Lift drive of a robot: one small pulley that links motor, belt and brake. z = 0 is the underside of the motor's bracket, z up. The motor's Ø14 shaft reaches down to z = −22 and has two flats, 1 mm deep and 90° apart, up to z = 2; the motor's spigot ends at z = 3. A 12 mm wide AT5 belt runs at z = −16.5, and the ratio asks for 20 teeth. Reversals may lose no motion. Retaining rings of 25 mm bore, 1.5 mm thick, are pressed on at both sides of the belt. A brake hub of 12 mm bore sits between z = −36 and −62, with set screws at z = −59, 90° apart.

Room: Ø42 down to z = −27, then Ø22 to −34, and below that the brake's own bore of Ø19.2. Motor torque peaks at 3.6 N m, the brake holds 2.5 N m, the belt pulls with 240 N. Up to 5,640 rpm. 1,000 a year.

Pulley and brake shaft are one piece, so the brake hub's set screws are the only joint between the brake and the belt. I make it from C45 bar: the teeth are hobbed, the stub's flats milled, the two screw holes drilled and tapped, and the rest is turned.

The toothed part is 14 mm long, 1 mm over the belt at each side. Its grooves are 3.6 mm wide at the rim, like the belt's tooth; 0.2 mm of gap would let the pulley turn 0.7° at each reversal. Beside the teeth are seats of Ø25.06 for the rings.

Above, a Ø24 hub takes two M5 set screws at z = −4, on the motor shaft's flats. Its 5 mm wall gives them six turns of thread, which aluminium would hold less well. The bore is 23 mm deep.

Below, the Ø12 stub carries the brake with 16 × 2,500 / (π × 12³) = 7 MPa. Two flats, 8 mm long, keep the hub's set screws from scarring its round seat.

CAD program (CadQuery, mm):

```python
"""J3 pulley."""

import math
import cadquery as cq

BELT_PITCH = 5
BELT_TOOTH = 3.6
TOOTH_H = 1.2
TOOTH_ANGLE = 25
BELT3 = dict(teeth=120, width=12, drive=20, driven=40, drop=16.5)  # drop: the belt's middle under its unit's plate
J3_PLATE_T = 6
J3_FLANGE = (12.5, 18)
RIM_FLANGE_T = 1.5
RIM_PRESS = 0.03  # on the radius under a pulley flange
STUB_R = 6
BRAKE_Z = -34
SERVO_60 = dict(side=60, spigot=50, pcd=70, screw=5, flange=7, shaft=14, reach=28)


def pulley_r(teeth):
    """The tip radius of an AT5 pulley."""
    return round(BELT_PITCH * teeth / math.tau - 0.61, 2)


def chamfered(profile):
    """The corners (r, z) of a turned profile; a third number breaks that corner."""
    points = []
    for before, point, after in zip([profile[-1], *profile], profile, [*profile[1:], profile[0]]):
        if len(point) == 2:
            points.append(point)
            continue
        for other in (before, after):
            share = point[2] / math.dist(point[:2], other[:2])
            points.append(tuple(a + (b - a) * share for a, b in zip(point[:2], other[:2])))
    return points


def groove_width(depth):
    """The width of an AT5 groove that far under the pulley's rim; the belt's tooth fills it."""
    return BELT_TOOTH - 2 * depth * math.tan(math.radians(TOOTH_ANGLE))


def tooth_gaps(teeth, z0, z1):
    """The AT5 grooves of a pulley; the belt's teeth rest on their floors."""
    rim = pulley_r(teeth)
    flank = [(math.sqrt((rim - depth) ** 2 - groove_width(depth) ** 2 / 4), groove_width(depth) / 2) for depth in (TOOTH_H, -0.2)]
    gap = (
        cq.Workplane("XY", origin=(0, 0, z0))
        .polyline([(rim - TOOTH_H, 0), *[(x, -y) for x, y in flank], (rim + 0.5, 0), *flank[::-1]])
        .close()
        .extrude(z1 - z0)
    )
    return cq.Workplane("XY").polarArray(0, 0, 360, teeth).eachpoint(lambda loc: gap.val().moved(loc))


def teeth_z(belt):
    return tuple(s * (belt["width"] / 2 + 1) - belt["drop"] for s in (-1, 1))


def drive_rim(belt, flange):
    """The toothed rim between the seats of its two flanges, from below."""
    (z0, z1), seat, rim = teeth_z(belt), flange[0] + RIM_PRESS, pulley_r(belt["drive"])
    return [(seat, z0 - RIM_FLANGE_T, 0.2), (seat, z0), (rim, z0), (rim, z1), (seat, z1), (seat, z1 + RIM_FLANGE_T, 0.2)]


HUB_SCREW_Z = -4
STUB_TIP = BRAKE_Z - 28
STUB_FLAT = 8
HUB_SHOULDER, J3_HUB_R, J3_SHAFT_END = BRAKE_Z - 2, J3_FLANGE[0] - 0.5, J3_PLATE_T - SERVO_60["reach"]
J3_RIM = drive_rim(BELT3, J3_FLANGE)
J3_PULLEY_PROFILE = [(0, STUB_TIP), (STUB_R - 0.01, STUB_TIP, 0.5), (STUB_R - 0.01, HUB_SHOULDER), (STUB_R + 2.5, HUB_SHOULDER), (STUB_R + 2.5, J3_RIM[0][1]), *J3_RIM,
                     (J3_HUB_R, J3_RIM[-1][1]), (J3_HUB_R, 1, 0.5), (SERVO_60["shaft"] / 2 + 0.01, 1, 0.3), (SERVO_60["shaft"] / 2 + 0.01, J3_SHAFT_END), (0, J3_SHAFT_END)]

wheel = (
    cq.Workplane("XZ")
    .polyline(chamfered(J3_PULLEY_PROFILE))
    .close()
    .revolve(360, (0, 0, 0), (0, 1, 0))
    .cut(tooth_gaps(BELT3["drive"], *teeth_z(BELT3)))
)

hub_screw = cq.Workplane("YZ", origin=(J3_HUB_R, 0, HUB_SCREW_Z)).circle(5 / 2).extrude(-6.5)
stub_flat = cq.Workplane("XY", origin=(STUB_R + 1.5, 0, STUB_TIP)).box(4, 12, STUB_FLAT, centered=(True, True, False))
for a in (0, 90):
    wheel = wheel.cut(hub_screw.rotate((0, 0, 0), (0, 0, 1), a))
    wheel = wheel.cut(stub_flat.rotate((0, 0, 0), (0, 0, 1), a))

result = wheel
```
